Design the pot of a pressure paint tank: 10 L of paint, with at least a fifth of the depth left free, at 4.1 bar and tested with water at 6.15 bar. Take the rim's top as datum. The lid's skirt is 262 mm inside and reaches 14.5 mm below the rim; its flat rubber gasket covers radii 121 to 131 mm and needs a smooth, narrow line to seal on. Four clamp pivots, 90° apart, sit at 148 mm radius, 37.5 mm below the rim. Their clevises join your wall, and each pulls up with 5.3 kN, or 8 kN in the test. A 32 mm strainer, centred 82 mm off the axis, ends 281 mm below the rim, and a paddle sweeping 114 mm ends at 280.5 mm. The ground is 340.5 mm below the rim; stay 25 mm clear of it. Paints may contain alcohols, ketones or esters. We need 1,200 a year.

The clamps set the wall, not the pressure. At 4 mm the hoop stress is only 0.41 × 121.5 / 4 = 12 MPa, but each clevis pulls 22.5 mm outside the wall, which puts 120 N m into it.

I deep draw the pot from S355 sheet. That leaves no seam under the PTFE lining, and 1,200 a year carries the tools. The bore is 243 mm and the depth 299 mm, so 10 L fills 75% of it. The floor is dished to a 400 mm radius with a 20 mm knuckle, which suits both drawing and pressure. It leaves about 6 mm under the strainer's outer edge and 37 mm to the ground.

The rim turns out to 260 mm diameter, 1 mm inside the skirt all round. Its trimmed edge is rounded to 1.5 mm, so the gasket meets a bead at 257 mm diameter and not a sharp edge. Lining and outside powder coat follow the welding.

CAD program (FreeCAD, mm):

```python
"""Shell. Z = 0 is where the knuckle meets the straight wall; the rim's top, the brief's datum, is at Z = 268.5."""

from math import asin, cos, radians, degrees, sin
import FreeCAD as App
import Part
from FreeCAD import Vector

r, wall, high, rim, flare, knuckle, crown = 125.5, 4, 268.5, 130, 3, 20, 400  # PTFE-lined
RIM_ROUND = rim - r - flare

slope = degrees(asin((r - knuckle) / (crown - knuckle)))
crown_z = (crown - knuckle) * cos(radians(slope))


def floor_point(radius, angle):
    return Vector(radius * sin(radians(angle)), 0, crown_z - radius * cos(radians(angle)))


def bend_point(x, z, radius, angle):
    return Vector(x + radius * cos(radians(angle)), 0, z + radius * sin(radians(angle)))


knuckle_middle = (slope - 90) / 2

outer_knuckle_end = Vector(r, 0, 0)
outer_flare_start = Vector(r, 0, high - wall - flare)
outer_flare_end = Vector(r + flare, 0, high - wall)
rim_bottom = Vector(rim, 0, high - wall)
rim_round_start = Vector(rim, 0, high - RIM_ROUND)
rim_top = Vector(rim - RIM_ROUND, 0, high)
inner_flare_end = Vector(r - wall, 0, high - wall - flare)
inner_knuckle_start = Vector(r - wall, 0, 0)

profile = [
    Part.Arc(floor_point(crown, 0), floor_point(crown, slope / 2), floor_point(crown, slope)),
    Part.Arc(
        floor_point(crown, slope),
        bend_point(r - knuckle, 0, knuckle, knuckle_middle),
        outer_knuckle_end,
    ),
    Part.LineSegment(outer_knuckle_end, outer_flare_start),
    Part.Arc(
        outer_flare_start,
        bend_point(r + flare, high - wall - flare, flare, 135),
        outer_flare_end,
    ),
    Part.LineSegment(outer_flare_end, rim_bottom),
    # the trimmed edge is rounded, so that the gasket seats on a bead
    Part.LineSegment(rim_bottom, rim_round_start),
    Part.Arc(
        rim_round_start,
        bend_point(rim - RIM_ROUND, high - RIM_ROUND, RIM_ROUND, 45),
        rim_top,
    ),
    Part.Arc(
        rim_top,
        bend_point(r + flare, high - wall - flare, wall + flare, 135),
        inner_flare_end,
    ),
    Part.LineSegment(inner_flare_end, inner_knuckle_start),
    Part.Arc(
        inner_knuckle_start,
        bend_point(r - knuckle, 0, knuckle - wall, knuckle_middle),
        floor_point(crown - wall, slope),
    ),
    Part.Arc(
        floor_point(crown - wall, slope),
        floor_point(crown - wall, slope / 2),
        floor_point(crown - wall, 0),
    ),
    Part.LineSegment(floor_point(crown - wall, 0), floor_point(crown, 0)),
]

face = Part.Face(Part.Wire([curve.toShape() for curve in profile]))
result = face.revolve(Vector(0, 0, 0), Vector(0, 0, 1), 360)
Part.show(result)
```
